Shaft for a servo motor, 6,000 rpm, 8,000 a year. Positions are from the mounting face, rearward positive.

- Output end: 19 k6, plain, tip at -40, M6 centre thread (DIN 332 DS).
- Front bearing: bore 20, from 1 to 15, inner ring 28.6 across; held both ways, with a DIN 471 circlip in front.
- Rotor core with its end rings: bore 25.0, from 17.5 to 75.5, pressed on from the rear and clocked by a 4 x 4 x 45 key.
- Rear bearing: bore 15, from 78.3 to 89.3, inner ring 21.4 across.
- A wall with an 18 mm hole, from 91.5 to 94.5.
- Encoder: 1:10 cone, 10 mm across at 100.4 and 10 long, M4 thread in the end.

The belt pulls with 600 N at -20, 120 N pushes inward, and peak torque is 18 N m.

Everything steps down from one collar, 28 mm across and 2.5 mm wide, between the front bearing and the core. It stops both, and stays below the bearing's 28.6 mm inner ring. The core and rear bearing go on from behind, the front bearing from the front.

The bearings' reactions follow from the belt's 600 N. At the circlip groove, 19 mm across, bending gives 19 MPa and torsion 13 MPa, about 30 MPa combined. C45 carries that easily even with the groove's notch effect, so an alloy steel would buy nothing.

It is turned from bar with grinding stock, then ground between its own centres, so all seats share one axis. Reliefs 0.2 mm deep let the wheel run out at the shoulders.

The core seat is 25.04 mm, a press fit that carries the torque. The keyway is closed at both ends and only clocks the core. A 19 mm step stops the rear bearing, and a 12 mm neck passes the wall with 3 mm all round.

CAD program (CadQuery, mm):

```python
"""Shaft."""

import cadquery as cq

LEAD_IN = 0.5  # chamfer of seats and shaft ends
FLANGE_L = 20.5
FRONT_BORE = 20
FRONT_W = 14
REAR_BORE = 15
REAR_W = 11
FRONT_BEARING_Z = 1
REAR_SHIM_T = 0.5
WAVE_HIGH = 1.7
SHAFT_CLIP_T = 1.2
SHAFT_GROOVE_D, SHAFT_GROOVE_W = 19, 1.3  # DIN 471
SHAFT_CLIP_Z = FRONT_BEARING_Z - SHAFT_CLIP_T
SHEET, ACTIVE_SHEETS, END_SHEETS = 0.5, 96, 4  # the stack is bonded to its length within 0.25, with a sheet more or less
ACTIVE_L = ACTIVE_SHEETS * SHEET
ACTIVE_Z = FLANGE_L + END_SHEETS * SHEET
ACTIVE_END = ACTIVE_Z + ACTIVE_L
CORE_BORE = 25
KEY_W = 4
KEY_L = 45
KEY_DEPTH = 2.5
KEYWAY_L = 45.1
KEYWAY_W = 3.98
END_PLATE_T = 1
BALANCE_L = 4
HOUSING_Z = ACTIVE_END + END_SHEETS * SHEET
WALL_Z = 19
BOSS_Z = 26
REAR_SHIM_Z = HOUSING_Z + WALL_Z - REAR_SHIM_T
REAR_BEARING_Z = REAR_SHIM_Z - WAVE_HIGH - REAR_W
TETHER_T = 0.4
ENCODER_PAD_H = 1.5
TETHER_Z = HOUSING_Z + BOSS_Z
ENCODER_Z = TETHER_Z + TETHER_T + ENCODER_PAD_H
TIP_Z, END_D, SHOULDER_Z = -40, 19, -3
TIP_THREAD, TIP_TAP, TIP_SINK = 6, 16, 9.6  # centre hole DIN 332 DS M6
JOURNAL_OVER, CORE_OVER = 0.01, 0.04  # k5 journals; ground seat of the core
COLLAR_D, SPACER_D, NECK_D = 28, 19, 12
RELIEF_W, RELIEF_DEPTH = 1.3, 0.2  # beside ground shoulders
TAPER_D, TAPER_L, TAPER_RATE = 10, 10, 0.1  # encoder cone 1:10
CONE_THREAD, CONE_TAP, CONE_SINK = 4, 10, 6.7  # centre hole DIN 332 DS M4
COLLAR_Z, CORE_Z = FRONT_BEARING_Z + FRONT_W, ACTIVE_Z - END_PLATE_T - BALANCE_L
REAR_RING_Z = ACTIVE_END + END_PLATE_T
CORE_END = REAR_RING_Z + BALANCE_L + LEAD_IN
KEY_SHORT = 1.5  # of the seat's rear end, so the key's round nose steers each pack as it enters
KEY_FLOOR, KEY_MID = (CORE_BORE + CORE_OVER) / 2 - KEY_DEPTH, CORE_END - KEY_SHORT - KEY_L / 2
NECK_Z = REAR_BEARING_Z + REAR_W + 2 * LEAD_IN
TAPER_Z = ENCODER_Z - 1
TAIL_Z = ENCODER_Z + TAPER_L


def relief(radius, z):
    """Corners of an undercut that starts at z, in a diameter that is ground."""
    return [(radius, z), (radius - RELIEF_DEPTH, z), (radius - RELIEF_DEPTH, z + RELIEF_W), (radius, z + RELIEF_W)]


def shaft_profile():
    """Corners (radius, z) from the tip to the tail."""
    end, front, rear = (END_D + JOURNAL_OVER) / 2, (FRONT_BORE + JOURNAL_OVER) / 2, (REAR_BORE + JOURNAL_OVER) / 2
    core, groove = (CORE_BORE + CORE_OVER) / 2, SHAFT_GROOVE_D / 2
    return [
        (end - LEAD_IN, TIP_Z), (end, TIP_Z + LEAD_IN), *relief(end, SHOULDER_Z - RELIEF_W)[:3],
        (front - RELIEF_DEPTH, SHOULDER_Z), (front, SHOULDER_Z + LEAD_IN),
        (front, SHAFT_CLIP_Z), (groove, SHAFT_CLIP_Z), (groove, SHAFT_CLIP_Z + SHAFT_GROOVE_W), (front, SHAFT_CLIP_Z + SHAFT_GROOVE_W),
        *relief(front, COLLAR_Z - RELIEF_W)[:3], (COLLAR_D / 2, COLLAR_Z), (COLLAR_D / 2, CORE_Z),
        *relief(core, CORE_Z)[1:], (core, CORE_END - LEAD_IN), (core - LEAD_IN, CORE_END), (SPACER_D / 2, CORE_END),
        (SPACER_D / 2, REAR_BEARING_Z), *relief(rear, REAR_BEARING_Z)[1:], (rear, NECK_Z - LEAD_IN), (rear - LEAD_IN, NECK_Z),
        (NECK_D / 2, NECK_Z), (NECK_D / 2, TAPER_Z), (cone_radius(TAPER_Z), TAPER_Z), (cone_radius(TAIL_Z), TAIL_Z),
    ]


def cone_radius(z):
    return (TAPER_D - TAPER_RATE * (z - ENCODER_Z)) / 2


shaft = (
    cq.Workplane("XZ")
    .polyline([(0, TIP_Z), *shaft_profile(), (0, TAIL_Z)])
    .close()
    .revolve(360, (0, 0), (0, 1))
    .faces("<Z").workplane(origin=(0, 0, TIP_Z))
    .cskHole(TIP_THREAD, TIP_SINK, 60, TIP_TAP)
    .faces(">Z").workplane(origin=(0, 0, TAIL_Z))
    .cskHole(CONE_THREAD, CONE_SINK, 60, CONE_TAP)
)
keyway = (
    cq.Workplane("YZ")
    .workplane(offset=KEY_FLOOR)
    .center(0, KEY_MID)
    .slot2D(KEYWAY_L, KEYWAY_W, 90)
    .extrude(KEY_W)
)

result = shaft.cut(keyway)
```
